In the balancer a 30 mm rod pulls 44 kN, and this part spreads the pull over three spring nests. It travels 189 mm inside the barrel; 300 a year.

The nests stand 88 from the rod's axis, 120° apart. The barrel's room is three lobes of radius 73.5 about them, joined by inward bosses of radius 10. The rod's end has an M16 thread.

For each nest:
- The outer spring, 140 outside and 110 inside, presses on the front face.
- The middle one (102) and inner one (74) end 12 deeper.
- An acetal sleeve guides the outer spring. Its foot is 116 across and 11.8 long, and must not creep out in the cold.
- An acetal tube of 55 guides the inner spring. It has two M4 threads on radius 15 in its end.
- A fixed 19.8 bar passes through on the axis.

Steel must not rub on iron.

The pull enters at the centre and leaves 88 out, so the yoke works as a three-armed plate in bending. I mill it from 30 mm S355. The outline follows the barrel's room 3 mm inside it, with lobes of 70.5 and hollows of 13.

Each nest has a 116 recess, 12 deep. The sleeve's foot is pressed into it, and the outer spring's end coil overlaps the foot by 3 and traps it. The other two springs stand on the recess's floor. There a 55.2 seat, 3 deep, centres the tube; its M4 screws come from a 58 pocket in the back, and a 22 hole clears the bar.

At the recess's inner edge the moment is 14.7 kN × 58 mm = 850 N m. Taking the whole 117 wide neck as only 18 thick, that is 134 MPa.

The rod is centred in a 30 seat, 3 deep, and drawn up by an M16 screw through a 17.5 hole.

CAD program (FreeCAD, mm):

```python
"""Yoke. The rod's axis is z; the back lies on z = 0, the front face on z = 30."""

import math
import FreeCAD as App
import Part
from FreeCAD import Vector


def polar(radius, degrees, centre=(0, 0)):
    return (centre[0] + radius * math.cos(math.radians(degrees)), centre[1] + radius * math.sin(math.radians(degrees)))


def circle_of(radius, count, first=0, centre=(0, 0)):
    return [polar(radius, first + 360 * k / count, centre) for k in range(count)]


def moved(points, centre, degrees=0):
    c, s = math.cos(math.radians(degrees)), math.sin(math.radians(degrees))
    return [(centre[0] + u * c - v * s, centre[1] + u * s + v * c) for u, v in points]


LEAD = 1  # lead-in chamfer
CLEARANCE = {3: 3.4, 4: 4.5, 5: 5.5, 6: 6.6, 8: 9, 10: 11, 12: 13.5, 16: 17.5, 20: 22}
CLAMP_HOLE = 8  # the yoke is screwed to the mill's plate through these


def bores(points, d, low, high):
    """Upright cylinders of diameter d at the points, from low to high."""
    return [Part.makeCylinder(d / 2, high - low, Vector(u, v, low)) for u, v in points]


SPRING_AT = 88
SPRING_ROOM_R = 73.5
NESTS = circle_of(SPRING_AT, 3)  # the first lies on +x
PULL_ROD_D = 30
LID_BOSS_R = 10
NEST = [(15, 140), (11.5, 102), (8.5, 74)]  # wire and outer diameter of each spring


def lobes(radius, waist):
    """A circle round each nest, joined by hollows of the radius waist."""
    (u, v), hollows = polar(SPRING_AT, 60), []
    slope = math.degrees(math.asin(v / (radius + waist)))
    centre = polar(radius + waist, -slope, (u, v))
    for turn in (60, 180, 300):
        hollows.append([Vector(*p, 0) for p in moved([polar(waist, 180 + a, centre) for a in (slope, 0, -slope)], (0, 0), turn)])
    crowns = [[hollows[k - 1][2], Vector(*p, 0), hollows[k][0]] for k, p in enumerate(circle_of(SPRING_AT + radius, 3))]
    edges = [Part.Arc(*arc).toShape() for pair in zip(crowns, hollows) for arc in pair]
    return Part.Face(Part.Wire(edges))


YOKE_THICK = 30
YOKE_SEAT = 3
YOKE_RECESS = 12
GUIDE_PLAY = 2
BAR_D = 20
BAR_PLAY = 0.2
SPRING_BORES = [outer - 2 * wire for wire, outer in NEST]
SLEEVE_FOOT_D = 116  # pressed into the yoke; the outer spring's end coil covers it, and keeps it in when the cold loosens it
GUIDE_D = SPRING_BORES[2] - GUIDE_PLAY
GUIDE_SUNK = 7
GUIDE_PILOT = 3
GUIDE_HOLES = circle_of(15, 2)
GUIDE_SCREWS = [hole for p in NESTS for hole in moved(GUIDE_HOLES, p)]

yoke = lobes(SPRING_ROOM_R - 3, LID_BOSS_R + 3).extrude(Vector(0, 0, YOKE_THICK))

# Faces and seats first, then the holes.
recess_floor = YOKE_THICK - YOKE_RECESS
yoke = yoke.cut(bores(NESTS, SLEEVE_FOOT_D, recess_floor, YOKE_THICK + 1))
yoke = yoke.cut(bores([(0, 0)], PULL_ROD_D, YOKE_THICK - YOKE_SEAT, YOKE_THICK + 1))
yoke = yoke.cut(Part.makeCone(PULL_ROD_D / 2, PULL_ROD_D / 2 + LEAD, LEAD, Vector(0, 0, YOKE_THICK - LEAD)))
yoke = yoke.cut(bores(NESTS, GUIDE_D + BAR_PLAY, recess_floor - GUIDE_PILOT, YOKE_THICK + 1))
yoke = yoke.cut(bores(NESTS, GUIDE_D + 3, -1, GUIDE_SUNK))

holes = bores(circle_of(45, 3, 60), CLAMP_HOLE, -1, YOKE_THICK + 1)  # for the mill's plate
holes += bores([(0, 0)], CLEARANCE[16], -1, YOKE_THICK + 1)
holes += bores(NESTS, BAR_D + 2, -1, YOKE_THICK + 1)
holes += bores(GUIDE_SCREWS, CLEARANCE[4], -1, YOKE_THICK + 1)
yoke = yoke.cut(holes)

result = yoke.removeSplitter()
Part.show(result)
```
